Each cell of a water electrolyser has a moulded frame that leads water past the anode. A flat metal plate closes the frame, and this seal keeps water and oxygen in between them.

- The frame's groove is 1.7 mm wide and 0.6 mm deep, with 0.3 mm root radii.
- Its centre line, about the stack's axis, is a loop of 60 mm in x by 56.5 mm in y with 3 mm corners. An ear of 5.5 mm radius rounds each water manifold at (±34.5, 0) and blends into the loop with 1.2 mm radii.
- The plate is clamped down onto the frame's face.
- Squeeze 15 to 30%; groove filled to 85% at most. The seal should take little of the clamp force.
- The frame is filled face up, covered and turned over. The seal must stay in its groove.
- Deionised water with oxygen at about 1 bar, up to 78 °C.
- 6,800 seals a year.

One closed loop has to follow the groove, ears included, so I mould it to shape. Compression moulding also gives the bevels and pips that a seal cut from sheet would lack. FKM suits warm water with oxygen.

The seal is 0.8 mm high. The closed groove is 0.6 mm deep, so the squeeze is 0.2 / 0.8 = 25%, inside the range.

The bead is 1.2 mm wide, with 0.3 mm bevels on all four edges. Only 0.6 mm of its width touches frame and plate, which keeps the clamp force low. The section is 1.2 × 0.8 - 4 × 0.3² / 2 = 0.78 mm². The groove has about 0.98 mm², so it is 80% full and the rubber has room to spread.

The bead alone would lie loose, with 0.25 mm on each side. Eight round pips, two along each side of the loop, are 1.8 mm across in the 1.7 mm groove. They centre the seal and wedge it there while the frame is turned over. They are only 0.2 mm high, at mid-height, and so stay clear of the sealing faces.

The part in FreeCAD (millimetres):

```python
"""Anode seal."""

import math

import FreeCAD as App
import Part
from FreeCAD import Vector

WATER_IN = 0
WATER_OUT = 180
WATER = (WATER_IN, WATER_OUT)
WAY_OUT = 34.5
LOOP_DEPTH, LOOP_R = 56.5, 3
ANODE_LOOP = (60, LOOP_DEPTH)
WATER_EAR_R = 5.5
SEAL_W, SEAL_BEVEL, SEAL_BLEND = 1.2, 0.3, 1.2
ANODE_SEAL_H = 0.8
ROOT_R = 0.3
PIP_D, PIP_ASIDE = 1.8, 20  # pips centre a seal, and wedge it in its groove


def anode_room(grow):
    """What the seal's centre line encloses, grown all round: a loop round the window, with an ear at each water way."""
    x, y = ANODE_LOOP[0] / 2, ANODE_LOOP[1] / 2
    corner_r = LOOP_R + grow
    ear_r = WATER_EAR_R + grow
    root_r = max(SEAL_BLEND - grow, ROOT_R)
    root_x, root_y = x + grow + root_r, ear_r + root_r

    # one half of the outline: centre x, centre y, radius, start and end angle
    half = [
        (x - LOOP_R, LOOP_R - y, corner_r, 270, 360),
        (root_x, -root_y, root_r, 180, 90),
        (WAY_OUT, 0, ear_r, -90, 90),
        (root_x, root_y, root_r, 270, 180),
        (x - LOOP_R, y - LOOP_R, corner_r, 0, 90),
    ]
    arcs = []
    for way in WATER:
        turn = App.Rotation(Vector(0, 0, 1), way)
        for cx, cy, r, start, end in half:
            angles = [math.radians(a) for a in (start, (start + end) / 2, end)]
            arcs.append([turn.multVec(Vector(cx + r * math.cos(a), cy + r * math.sin(a), 0)) for a in angles])

    # straight lines join the arcs
    edges = []
    for i, arc in enumerate(arcs):
        edges.append(Part.LineSegment(arcs[i - 1][2], arc[0]).toShape())
        edges.append(Part.Arc(*arc).toShape())
    return Part.Face(Part.Wire(edges))


loop = ANODE_LOOP
height = ANODE_SEAL_H

outer = anode_room(SEAL_W / 2).extrude(Vector(0, 0, height))
inner = anode_room(-SEAL_W / 2).extrude(Vector(0, 0, height))
seal = outer.cut(inner).Solids[0]
seal = seal.makeChamfer(SEAL_BEVEL, [e for e in seal.Edges if e.BoundBox.ZLength < 0.01])

# two pips along each side
pips = []
for sx in (-1, 1):
    for sy in (-1, 1):
        for x, y in ((loop[0] / 2, PIP_ASIDE), (PIP_ASIDE, loop[1] / 2)):
            pips.append(Part.makeCylinder(PIP_D / 2, height - 2 * SEAL_BEVEL, Vector(sx * x, sy * y, SEAL_BEVEL)))

result = seal.multiFuse(pips).removeSplitter()
Part.show(result)
```
